- Seal between a robot's forearm casting and its nylon side cover; dust and coolant mist, IP54.
- Datum: x along the forearm, z up, in mm; the wrist axis is at x 386, z 0.
- The cover's rim is a band round these circles (x, z, radius), in order: (386, 0, 46), (290, -200, 253), (200, 20, 30), (158, 32, 8), (215, 0, 68), (158, -32, 8), (200, -20, 30), (290, 200, 253).
- M3 screws at (163, ±33), (232, ±45), (300, ±47), (364, ±42) and (429.5, 0). At each, a 6 mm foot of the cover stands on the casting and sets a 2 mm gap.
- Inside the rim a reducer's flange, 76 across, surrounds the wrist axis.
- Screws are tightened to 0.1 N m, as they bear on nylon.
- One in each arm, 150 arms a year.

A rim 285 mm long, held by nine lightly tightened screws, needs a seal that gives way easily. This is closed-cell foam, 3 mm thick, squeezed to 2 mm by the cover's feet and cut from sheet by laser.

The strip is 4.6 mm wide and runs 0.4 mm inside the rim. Round the wrist its inner edge has a radius of 41 mm, so it clears the reducer's flange by 3 mm.

Most screws stand about 6 mm inside the rim, beyond the strip, so each gets an eye of 5 mm radius with a 6.4 mm hole for the foot.

The screw at the front tip is the weak place. The reducer pushes it so near the rim that its hole opens to the outside. The eye carries the seal round the inner side, with 1.8 mm of foam, and ends only 0.5 mm from the reducer's flange.

The model, in OpenSCAD:

```openscad
// Left forearm gasket, drawn flat: y here is the forearm's z, and z runs through the foam, from the cover to the casting.

$fn = 96;

FOREARM = 386;  // along the forearm to the wrist axis
SEAM = 0.4;
GASKET_WIDE = 5;
FOAM_SHEET = 3;

BOSS_FOOT = 3;  // wider than its screw: it passes through the foam, and sets the squeeze
SIDE_RIM = [
    [FOREARM, 0, 46], [290, -200, 253], [200, 20, 30], [158, 32, 8],
    [215, 0, 68], [158, -32, 8], [200, -20, 30], [290, 200, 253]
];
SIDE_SCREWS = concat(both([[163, 33], [232, 45], [300, 47], [364, 42]]), [[429.5, 0]]);
thread = 3;

eye = thread + 2;
hole = thread + BOSS_FOOT + SEAM;
arc_step = 0.5;  // degrees

// Each spot and its mirror image.
function both(spots) = [for (p = spots, s = [1, -1]) [p.x, p.y * s]];

function centre(c) = [c.x, c.y];
function unit(angle) = [cos(angle), sin(angle)];
function wrap(angle) = (angle % 360 + 360) % 360;

// The outward direction of each straight run, from one circle to the next.
function turns(circles) = [
    for (i = [0 : len(circles) - 1])
        let (a = circles[i], b = circles[(i + 1) % len(circles)], d = centre(b) - centre(a))
            atan2(d.y, d.x) - acos((a[2] - b[2]) / norm(d))
];

// The face inside a band laid anticlockwise round circles [x, y, r].
module outline(circles, inset = 0) {
    n = len(circles);
    t = turns(circles);
    polygon([
        for (i = [0 : n - 1])
            let (
                start = t[(i + n - 1) % n],
                sweep = wrap(t[i] - start),
                steps = ceil(sweep / arc_step)
            )
            for (k = [0 : steps])
                centre(circles[i]) + (circles[i][2] - inset) * unit(start + sweep * k / steps)
    ]);
}

// The point of the band nearest to a spot inside it.
function closest(spot, circles) =
    let (
        n = len(circles),
        t = turns(circles),
        on_arcs = [
            for (i = [0 : n - 1])
                let (
                    c = centre(circles[i]),
                    d = spot - c,
                    angle = atan2(d.y, d.x),
                    start = t[(i + n - 1) % n]
                )
                if (wrap(angle - start) <= wrap(t[i] - start))
                    c + circles[i][2] * unit(angle)
        ],
        on_lines = [
            for (i = [0 : n - 1])
                let (
                    a = centre(circles[i]),
                    b = centre(circles[(i + 1) % n]),
                    out = unit(t[i]),
                    along = [-out.y, out.x],
                    run = (spot - a) * along
                )
                if (run >= 0 && run <= (b - a) * along)
                    a + out * circles[i][2] + along * run
        ],
        feet = concat(on_arcs, on_lines),
        gap = min([for (f = feet) norm(f - spot)])
    )
    [for (f = feet) if (norm(f - spot) == gap) f][0];

// A screw's eye, rooted in the rim.
module lug(spot) {
    hull() {
        translate(spot) circle(eye);
        translate(closest(spot, SIDE_RIM)) circle(eye + 1);
    }
}

linear_extrude(FOAM_SHEET)
    intersection() {
        difference() {
            union() {
                difference() {
                    outline(SIDE_RIM, SEAM);
                    outline(SIDE_RIM, GASKET_WIDE);
                }
                for (spot = SIDE_SCREWS) lug(spot);
            }
            for (spot = SIDE_SCREWS) translate(spot) circle(d = hole);
        }
        outline(SIDE_RIM, SEAM);
    }
```
